This leg holds up the left side of a machining centre's bed, and there are five to a machine, so 200 a year.

Heights are from the floor. The leg stands on a foot plate whose top is at 35, and ends under a cross member at 340. On the three middle frames that member is 250 wide along the bed; on the two end frames it is 160 wide. Under the leg the foot plate measures 180 across the bed and 290 along it, so stay within that. Its toe, which carries the levelling screw, runs out to 170 outboard of the leg's centre. Two 10 mm gussets on the toe meet the leg's outboard face up to a height of 120, 73 to either side of the centre.

Load is 8 kN downward. The levelling screw stands 138 outboard of the leg's centre, so the leg is also bent. When the carriage brakes, one frame may take 4.3 kN across the bed, half of it on this leg. A tie 60 square meets the inboard face at 192, its far edge 113 from the leg's centre along the bed, and a brace 220 wide meets the outboard face near 240; both need flat faces. On four frames, 40 mm square arms for a cable tray also join the outboard face, 105 behind the leg's centre, at 60 and on two of them at 158. Chips and coolant mist collect around the foot.

Stress hardly matters in a leg 305 long; broad flat faces for its neighbours do. I take S235 tube of 140 x 250 x 8. Its 250 face matches the middle cross members. It is drawn with corner radii of 12, which leave 226 of flat, but cold-formed tube of this wall comes with 16 to 24, and then only 218 to 202 is flat. The edges of the 220 brace may so stand up to 1.8 off the curve, and the tie's far edge 3.2; the fillet welds there must be larger by the gap. The tray arms end flush with the leg's rear face, so their rear side hangs over the curve: weld those at 158 on the other three sides. Those at 60 stand only 5 above the foot plate and 7 from the rear gusset: weld them on top and in front before that gusset goes on, and the gusset from its far side. For a cable tray that is enough. The outside leaves a 20 mm rim on the foot plate for the weld.

Direct load is 8,000 / 5,870 = 1.4 MPa. The offset screw bends the leg with 8,000 x 138 = 1.1 million N mm, which on 278,000 mm³ is 4.0 MPa. The foot stands on one screw and can't resist tilting, so braking bends the leg most at its top, 340 above the floor. That adds 2,150 x 340 / 278,000 = 2.6 MPa.

On the end frames the member covers only 160 of the leg's length along the bed, and the bed's end plate 6 more. The stresses allow it, but coolant can get in beside the member, where 84 stays open, and can stand 150 deep inside before it reaches the vent. The two end legs therefore need a lid, which isn't drawn yet. All five legs are sawn alike and the middle three are covered, so I ask the bed's designer for it as a piece of its own, two to a machine: a 5 mm plate 130 wide and 83 to 88 long, depending on the member's corner radius, so that 5 of the leg's edge stays free for the weld. Its outer corners are rounded to follow the tube, and it is pushed up to the member and welded all round before painting. Under the member's curve a wedge up to 5 high and 15 long stays open on each side of the leg, and the weld must fill it. Between the end plate and the member's other curve a gap up to 24 high and 24 long is open on each side too: plug it with a bit of round bar and weld it shut.

The leg is sawn square at both ends, since its length sets the bed's height before levelling. A 6.5 mm vent halfway up the rear face is its only hole.

CAD program (build123d, mm):

```python
"""Left leg. The origin is its middle, 187.5 above the floor; x points inboard, y to the rear and z up."""

from build123d import *

UP = (0, 0, 1)
DOWN = (0, 0, -1)
RIGHT = (1, 0, 0)
BACK = (0, 1, 0)
BED_TOP = 560
CROSS = (160, 220, 8)
LEG = (140, 250, 8)
UNDER = BED_TOP - CROSS[1]
FOOT_Z = 15
FOOT_T = 20
FOOT_TOP = FOOT_Z + FOOT_T
HANGING = (Align.CENTER, Align.CENTER, Align.MAX)


def spot(point, normal=UP, x=None):
    """A place whose z axis is the normal."""
    return Plane(point, x_dir=x or (BACK if abs(normal[0]) > 0.5 else RIGHT), z_dir=normal).location


def holes(points, normal, d, depth, counterbore=None, lead_in=0):
    """Holes into the face that looks along the normal."""
    with Locations(*[spot(p, normal) for p in points]):
        Cylinder(d / 2, depth, align=HANGING, mode=Mode.SUBTRACT)
        if counterbore:
            Cylinder(counterbore[0] / 2, counterbore[1], align=HANGING, mode=Mode.SUBTRACT)
        if lead_in:
            Cone(d / 2, d / 2 + lead_in, lead_in, align=HANGING, mode=Mode.SUBTRACT)


ACROSS = {"X": Plane.YZ, "Y": Plane.XZ, "Z": Plane.XY}


def tube(section, axis, length, vent=True):
    """A cold-formed hollow section about the origin, with a vent for welding in its underside or back."""
    width, height, wall = section
    with BuildSketch(ACROSS[axis]) as sketch:
        RectangleRounded(width, height, 1.5 * wall)
        RectangleRounded(width - 2 * wall, height - 2 * wall, 0.5 * wall, mode=Mode.SUBTRACT)
    extrude(sketch.sketch, length / 2, both=True)
    if vent:
        holes(*(([(0, height / 2, 0)], BACK) if axis == "Z" else ([(0, 0, -height / 2)], DOWN)), 6.5, wall)


section = LEG
axis = "Z"
length = UNDER - FOOT_TOP

with BuildPart() as part:
    tube(section, axis, length)

result = part.part
```
